Design the main plate of a folding quadcopter; we need 500 a year. Positions are x toward the tail and y from the centre line, in mm.

Four arms swing 0.5 mm below it on 4 mm pivot screws at x −22.5 and 68, y ±22. Each arm pushes its edge up with at most about 215 N. M3 screws from below must find threads here at (−18.5, ±7.5), (57.7, ±11.1), (−32.5, ±8) and (73, ±7.5). 3 mm dowels enter from below at (−32.5, 0) and (73, 0).

On top stand:
- camera cheeks, M3, x −94 and −58, y ±13.5
- posts, M3, x 50 and 143, y ±11.5
- circuit boards, M3, x −5.25 and 25.25, y ±15.25
- video transmitter, M2, x 84.5 and 104.5, y ±10

The boards give off 11 W through pads at x −9.5 to 29.5, |y| 6 to 17. Folded arms carry wire covers past the plate's edge at |y| 17.7, forward of x −41 and aft of x 87.

The plate must carry the arms, take heat and leave a smooth underside. I mill it from 6061-T6, which spreads the boards' 11 W well, and anodise it.

At 3 mm thick it holds an M3 countersink about 1.7 mm deep and still leaves 1.3 mm of straight hole. Every screw that enters from below to hold the parts on top is countersunk, as several raised heads would catch the arms 0.5 mm beneath.

The eight threaded points are 4.2 mm holes for press nuts. The pivot holes are 4 mm with a 0.3 mm lead-in.

The outline widens to about 60 mm round the front pivots. The nose is only 34.6 mm wide, so the folded wire covers pass it with 0.4 mm to spare.

Three windows save mass. The one under the boards is 11 mm wide and stops just short of the thermal pads. Three recesses in the underside, 1.8 mm deep, remove more and leave a closed 1.2 mm skin.

CAD program (build123d, mm):

```python
"""Deck. Every screw that holds a part on top is countersunk from below, so that the arms swing under it."""

from math import cos, radians, sin
from build123d import *

SIDES = (1, -1)
DECK_T = 3
M2_CLEAR = 2.4
M3_CLEAR = 3.4
M2_SINK, M3_SINK = 4.5, 6.72  # ISO 10642 heads
LEAD_IN = 0.3
PRESS_NUT_HOLE = 4.2
PIVOT_Y = 22
PIVOT_D = 4
FRONT_PIVOT_X, FRONT_ANGLE, FRONT_LENGTH = -22.5, 105.5, 133
REAR_PIVOT_X, REAR_ANGLE, REAR_LENGTH = 68, 46.5, 163.5
FRONT_FOLD, REAR_FOLD = 180 - FRONT_ANGLE, REAR_ANGLE
LOCK_REACH = 15
FRONT_BLOCK_SCREW = (10, 8)
REAR_BLOCK_SCREW = (5, 7.5)
DOWEL_D = 3
DOWEL_FIT = 0.03
NOSE_HALF, WAIST_HALF = 17.3, 20
WINGS = [(-29, 28), (-18, 30.5), (-8, WAIST_HALF), (56, WAIST_HALF), (64, 28), (71, 28), (78, 22)]
DECK = [(-105, 7), (-113, 11), (-119, 13.5), (-113, NOSE_HALF), (-36, NOSE_HALF), *WINGS, (85, 14.5), (94, 14.5), (101, 16.3), (143, 16.3), (148, 13)]
PLATE_R, WINDOW_R = 2, 1.5
VTX_X = 89
VTX_SHIFT, VTX_PITCH = 5.5, 20  # standard 20 mm pattern, set aft of the transmitter's middle
DECK_WINDOWS = [(-72, 56, 18), (14, 52, 11), (VTX_X + VTX_SHIFT, 28, 12)]
DECK_RECESSES, RECESS_DEEP = [(124.5, 0, 28, 26), *[(-76, s * 13.2, 26, 5) for s in SIDES]], 1.8  # x, y, length, width, in the underside
CHEEK_Y, CHEEK_SCREWS_X = 13.5, (-94, -58)
STANDOFF_Y = 11.5
MID_X = 50
TAIL_X = 143
STACK_X, STACK_PITCH = 10, 30.5  # standard 30.5 mm stack
ARMS = [("front right", 1, FRONT_PIVOT_X, FRONT_ANGLE, FRONT_LENGTH, FRONT_FOLD, -1, 162),
        ("front left", -1, FRONT_PIVOT_X, FRONT_ANGLE, FRONT_LENGTH, FRONT_FOLD, 1, 196),
        ("rear right", 1, REAR_PIVOT_X, REAR_ANGLE, REAR_LENGTH, -REAR_FOLD, 1, 156),
        ("rear left", -1, REAR_PIVOT_X, REAR_ANGLE, REAR_LENGTH, -REAR_FOLD, -1, 194)]


def square(pitch, x=0):
    return [(x + i * pitch / 2, j * pitch / 2) for i in (-1, 1) for j in SIDES]


PIVOTS = [(x, s * PIVOT_Y) for _, s, x, *_ in ARMS]
LOCKS = [(x - LOCK_REACH * cos(radians(a)), s * (PIVOT_Y - LOCK_REACH * sin(radians(a)))) for _, s, x, a, *_ in ARMS]
BLOCK_SCREWS = [(x, s * y) for x, y in ((FRONT_PIVOT_X - FRONT_BLOCK_SCREW[0], FRONT_BLOCK_SCREW[1]),
                                        (REAR_PIVOT_X + REAR_BLOCK_SCREW[0], REAR_BLOCK_SCREW[1])) for s in SIDES]
DOWELS = [(x, 0) for x, _ in BLOCK_SCREWS[::2]]
CHEEK_SCREWS = [(x, s * CHEEK_Y) for x in CHEEK_SCREWS_X for s in SIDES]
STANDOFFS = [(x, s * STANDOFF_Y) for x in (MID_X, TAIL_X) for s in SIDES]
STACK = square(STACK_PITCH, STACK_X)
VTX_SCREWS = square(VTX_PITCH, VTX_X + VTX_SHIFT)


def rounded(points, radius):
    with BuildSketch(mode=Mode.PRIVATE) as shape:
        Polygon(*points, align=None)
        fillet(shape.vertices(), radius)
    return shape.sketch


def symmetric(half, radius):
    return rounded([(x, -y) for x, y in half] + [(x, y) for x, y in half[::-1] if y], radius)


def lozenge(x, length, width, radius=WINDOW_R):
    """A long hexagon with pointed ends."""
    end, side = length / 2, length / 2 - 0.4 * width
    return symmetric([(x - end, 0), (x - side, width / 2), (x + side, width / 2), (x + end, 0)], radius)


def recess(x, y, length, width):
    with BuildSketch(mode=Mode.PRIVATE) as shape:
        with Locations((x, y)):
            RectangleRounded(length, width, PLATE_R)
    return shape.sketch


def from_below(places):
    return [Location((x, y, 0), (180, 0, 0)) for x, y in places]


with BuildPart() as plate:
    extrude(symmetric(DECK, PLATE_R), DECK_T)
    for window in DECK_WINDOWS:
        extrude(lozenge(*window, PLATE_R), DECK_T, mode=Mode.SUBTRACT)
    for place in DECK_RECESSES:
        extrude(recess(*place), RECESS_DEEP, mode=Mode.SUBTRACT)
    with Locations(*from_below(PIVOTS)):
        CounterSinkHole(PIVOT_D / 2, PIVOT_D / 2 + LEAD_IN, counter_sink_angle=90)
    with Locations(*LOCKS, *BLOCK_SCREWS):
        Hole(PRESS_NUT_HOLE / 2)
    with Locations(*DOWELS):
        Hole((DOWEL_D + DOWEL_FIT) / 2)
    with Locations(*from_below(CHEEK_SCREWS + STANDOFFS + STACK)):
        CounterSinkHole(M3_CLEAR / 2, M3_SINK / 2, counter_sink_angle=90)
    with Locations(*from_below(VTX_SCREWS)):
        CounterSinkHole(M2_CLEAR / 2, M2_SINK / 2, counter_sink_angle=90)

result = plate.part
```
